In a space tug, launch load runs from a payload ring at the front to a launcher ring at the back. Part of it must pass above the face of a frame wall, and this piece takes it there. The tug needs four, so 24 a year.

Measure x along the thrust axis from mid-length and y up from the wall's face.
- Front support: flat face at x -212, M5 screws at y 90 and 101.
- Rear support: flat face at x 212, M5 screws at y 92, 102 and 112.
- Wall: M5 screws come up through it at x ±81, ±106 and ±131.
- All screws lie in one plane.
- Load: up to 10 kN along x at the rear, push or pull.
- Pipes and cables cross from side to side.
- Low mass matters.

All the screws lie in one plane, so a flat truss cut from 10 mm ground 6061 plate does the job in one milled profile, with the threads tapped into its edges.

A straight rail joins the two end feet, because most of the load only passes through. It is 18 mm wide: 10 kN on 180 mm² is 56 MPa, even if the diagonals take nothing. Four diagonals, 12 mm wide, tie the rail to the wall at x ±106 and leave open triangles for pipes and cables.

The threads set the solid parts. An M5 hole with 11.5 mm of thread is drilled 13.9 mm deep, so the wall pads are 16 mm high and the end feet 22 mm long. Each pad is 64 mm long, for three screws at 25 mm pitch. Inside corners have a 4.5 mm radius, which an 8 mm cutter can follow.

CAD program (CadQuery, mm):

```python
"""Frame truss. Stands on a frame wall and carries launch load above it, between the front and rear supports. Its x runs aft from mid-length, its y up from the wall's face."""

import math

import cadquery as cq

DECK_S = 46
AFT_S = 478
DECK_T = 8
CORE, WALL_T = 155, 10
WALL_L = AFT_S - DECK_S - DECK_T
TRUSS_RAIL = 18
TRUSS_STRUT = 12
TRUSS_NODE = 106
TRUSS_PAD = (64, 16)
TRUSS_FOOT_L = 22
TRUSS_FORE_SCREW_Z, TRUSS_AFT_SCREW_Z, TRUSS_SCREW_PITCH = (255, 266), (257, 267, 277), 25
WALL_TOP = CORE + WALL_T
PITCH = {3: 0.5, 4: 0.7, 5: 0.8, 6: 1, 8: 1.25, 10: 1.5}


def drill(part, spots, way, *steps):
    """A stepped hole from each spot along way; steps are (diameter, depth)."""
    for spot in spots:
        for diameter, depth in steps:
            part = part.cut(cq.Solid.makeCylinder(diameter / 2, depth, cq.Vector(*spot), cq.Vector(*way)))
    return part


def tap(part, spots, way, m, depth):
    """Blind tapped holes, drilled three pitches deeper than the thread."""
    return drill(part, spots, way, (m, depth), (m - PITCH[m], depth + 3 * PITCH[m]))


TRUSS_SCREW_X = [side * TRUSS_NODE + k * TRUSS_SCREW_PITCH for side in (-1, 1) for k in (-1, 0, 1)]


def bar(start, end, width):
    angle = math.degrees(math.atan2(end[1] - start[1], end[0] - start[0]))
    return (
        cq.Workplane("XY")
        .center((start[0] + end[0]) / 2, (start[1] + end[1]) / 2)
        .slot2D(math.dist(start, end) + width, width, angle)
        .extrude(WALL_T / 2, both=True)
    )


feet = [(side, [z - WALL_TOP for z in screws]) for side, screws in ((-1, TRUSS_FORE_SCREW_Z), (1, TRUSS_AFT_SCREW_Z))]
fore, aft = [(side * (WALL_L - TRUSS_FOOT_L) / 2, sum(screws) / len(screws)) for side, screws in feet]
zigzag = [fore, (-TRUSS_NODE, TRUSS_STRUT / 2 + 3), (0, (fore[1] + aft[1]) / 2 - 2), (TRUSS_NODE, TRUSS_STRUT / 2 + 3), aft]

# pads and feet: centre x, centre y, length, height
blocks = [(x, TRUSS_PAD[1] / 2, *TRUSS_PAD) for x in (-TRUSS_NODE, TRUSS_NODE)]
blocks += [(*middle, TRUSS_FOOT_L, screws[-1] - screws[0] + TRUSS_RAIL) for middle, (_, screws) in zip((fore, aft), feet)]
corners = [(x + i * length / 2, y + j * height / 2) for x, y, length, height in blocks for i in (-1, 1) for j in (-1, 1)]

truss = bar(fore, aft, TRUSS_RAIL)
for x, y, length, height in blocks:
    truss = truss.union(cq.Workplane("XY", origin=(x, y, 0)).box(length, height, WALL_T))
for start, end in zip(zigzag, zigzag[1:]):
    truss = truss.union(bar(start, end, TRUSS_STRUT))

# only the inside corners are rounded; the outside ones are those of the pads and feet
truss = (
    truss.edges("|Z")
    .filter(lambda e: all(math.dist((e.Center().x, e.Center().y), corner) > 0.01 for corner in corners))
    .fillet(4.5)
)

truss = tap(truss, [(x, 0, 0) for x in TRUSS_SCREW_X], (0, 1, 0), 5, 11.5)
for side, screws in feet:
    truss = tap(truss, [(side * WALL_L / 2, y, 0) for y in screws], (-side, 0, 0), 5, 11.5)

result = truss
```
